We need the line that takes hot oil from a vacuum pump's sump to its drive-end bearing and cools it in the motor's draught on the way.

Datum: rotor axis, x = 0 at mid-cylinder, motor at negative x, tank at negative y, z up. Both ends enter compression fittings for 6 mm tube, which cover 11 mm of it. The tube stops are at (−52.5, 8.0, −29.9), opening towards the motor, and (−46.2, −46.9, −65.2), opening away from the tank.

Between pump and motor stand three posts. They and the drive plate's rim reach 58 mm from a centre line at y = 3.2, z = −3.2. The tank leaves a hollow of 81 mm radius about the rotor axis, and the motor flange begins at x = −115.

I estimate 0.3 l/min at 80 °C and 10 mPa·s. Only 0.45 bar drives it, and a metering jet needs most of that. Plan for 3,000 pumps a year, one line in each.

The free space is a ring outside the posts, so the tube is wound round them: four turns at 62 mm mean radius. That leaves 1 mm inside, over the plate's rim, and over 11 mm to the tank's hollow. The turns lie at 8 mm pitch, with 2 mm between them for the draught. In all there is about 1.65 m of tube, with π × 0.006 × 1.65 = 0.031 m² of surface.

I use copper, bent cold. It is soft enough for the fittings' olives to grip, and it conducts well. A 1 mm wall leaves a 4 mm bore, which costs about 0.13 bar at the estimated flow. A 3 mm bore would cost about 0.4 bar and leave the jet almost nothing.

From the drive plate the tube runs straight past the fitting's nut, then goes out between the two lower posts in two bends of 12 mm radius, twice its diameter. The last turn leaves at the bottom and runs 50 mm straight into the tank's fitting.

CAD program (CadQuery, mm):

```python
"""Oil coil. From the drive plate, round the posts, to the sump."""

from math import asin, cos, degrees, radians, sin
import cadquery as cq


def polar(radius, angle, centre=(0, 0)):
    """(y, z) at an angle from the top, counted towards positive y."""
    return centre[0] + radius * sin(radians(angle)), centre[1] + radius * cos(radians(angle))


GASKET_GAP = 0.9
BORE = 70
LENGTH = 70
ROTOR_D = 61
SEAL_GAP = 0.04
SEAL_LINE = -45
HALF = LENGTH / 2
CENTRE = polar((BORE - ROTOR_D) / 2 - SEAL_GAP, SEAL_LINE + 180)
OIL_PORT = polar(31, 165)
OIL_SEAT = 12.5
FLANGE_Y = -51
TANK_PAD = FLANGE_Y - GASKET_GAP
TUBE_D = 6
TUBE_WALL = 1
TUBE_BEND = 12
UNION_SEAT = 5
COIL_R, COIL_PITCH, COIL_TURNS, COIL_START = 62, 8, 4, -78
COIL_LEAD = degrees(asin((CENTRE[0] - OIL_PORT[0] + TUBE_BEND) / (COIL_R - TUBE_BEND)))
COIL_ANGLE = 360 * COIL_TURNS - COIL_LEAD
FEED = (COIL_START + COIL_PITCH * COIL_ANGLE / 360, TANK_PAD, CENTRE[1] - COIL_R)
X = cq.Vector(1, 0, 0)
Y = cq.Vector(0, 1, 0)
Z = cq.Vector(0, 0, 1)


def piped(path):
    return (
        cq.Workplane(cq.Plane(path[0].startPoint(), normal=path[0].tangentAt(0)))
        .circle(TUBE_D / 2)
        .circle(TUBE_D / 2 - TUBE_WALL)
        .sweep(cq.Wire.assembleEdges(path), transition="transformed")
    )


port = cq.Vector(-HALF - OIL_SEAT - UNION_SEAT, *OIL_PORT)
corner = cq.Vector(COIL_START, *OIL_PORT)
turn_at = cq.Vector(COIL_START, OIL_PORT[0], polar(COIL_R - TUBE_BEND, 180 + COIL_LEAD, CENTRE)[1])
on_coil = [
    cq.Vector(COIL_START + COIL_PITCH * a / 360, *polar(COIL_R, 180 + COIL_LEAD + a, CENTRE))
    for a in (COIL_ANGLE * k / 48 for k in range(49))
]

bend_start, bend_end = corner + X * TUBE_BEND, corner - Z * TUBE_BEND
path = [
    cq.Edge.makeLine(port, bend_start),
    cq.Edge.makeTangentArc(bend_start, X * -1, bend_end),
    cq.Edge.makeLine(bend_end, turn_at),
]
heading = Z * -1
for start, end in zip([turn_at, *on_coil], on_coil):
    path.append(cq.Edge.makeTangentArc(start, heading, end))
    heading = path[-1].tangentAt(1)
path.append(cq.Edge.makeLine(on_coil[-1], cq.Vector(*FEED) + Y * UNION_SEAT))

result = piped(path)
```
